No UV-C may escape round the doors of a robot's medicine store. Each door needs a seal; that makes 800 a year.

The opening is 210 x 358 with 8 mm corners, in a flat painted steel face. The shut door is a flat metal face 6 mm in front of it, and overlaps the opening by 14 at the sides and at least 15 at top and bottom. Above the opening, a plate 3 mm thick starts 6.5 mm from the edge.

The door swings shut, so it wipes slightly across the seal. A small solenoid has to draw the lock bolt against the seal's push, so keep that under 10 N for the whole door. Bonding to the steel is fine. The seal sees UV-C and disinfectant for years.

A solid or bulb seal round more than a metre of edge would press too hard, so the seal is a thin lip that bends. EPDM stands ultraviolet light and disinfectant, and moulding the ring in one piece leaves no corner joints for light to pass.

The foot is 4 wide and 3 high, and fits between the opening and the plate above it. From it the lip leans outward at 55 degrees from the door's direction, about 0.9 thick. It passes over the plate and ends 9.4 outside the opening, still behind the door.

It stands 6.8 high in a 6 mm gap, so the door bends it by 0.8. Because it leans so far, it slides outward and doesn't buckle. The EPDM must be soft, 40 Shore A; at 70 it would press about three times as hard. I expect under 8 N in all, to be measured on the first mouldings.

The model, in CadQuery:

```python
"""Door gasket. A thin lip on a bonded foot keeps the ultraviolet light in."""

import math
import cadquery as cq

BAY_H = 360
CELL_Y = (28, 238)
CELL_R = 8
SEAL_FOOT, SEAL_LIP, SEAL_LEAN, SEAL_H = (4, 3), 1.5, 55, 6.8  # the lip leans so far that it slides; it presses the door with under 8 N in all
CELL_W = CELL_Y[1] - CELL_Y[0]
CELL_H = BAY_H - 2


def cell_outline(out):
    """The cell's rounded outline, moved outwards."""
    return cq.Sketch().rect(CELL_W + 2 * out, CELL_H + 2 * out).vertices().fillet(CELL_R + out)


def seal_cone(root):
    """What a face of the gasket's lip encloses; it starts on the foot, so far from the cell's edge."""
    rise = SEAL_H - SEAL_FOOT[1]
    out = root + rise * math.tan(math.radians(SEAL_LEAN))
    return (
        cq.Workplane("XY", origin=(0, 0, SEAL_FOOT[1]))
        .placeSketch(cell_outline(root), cell_outline(out).moved(cq.Location((0, 0, rise))))
        .loft(ruled=True)
    )


foot = (
    cq.Workplane("XY")
    .placeSketch(cell_outline(SEAL_FOOT[0]))
    .extrude(SEAL_FOOT[1])
    .cut(cq.Workplane("XY").placeSketch(cell_outline(0)).extrude(SEAL_FOOT[1]))
)

gasket = seal_cone(SEAL_FOOT[0]).cut(seal_cone(SEAL_FOOT[0] - SEAL_LIP)).union(foot)

result = gasket
```
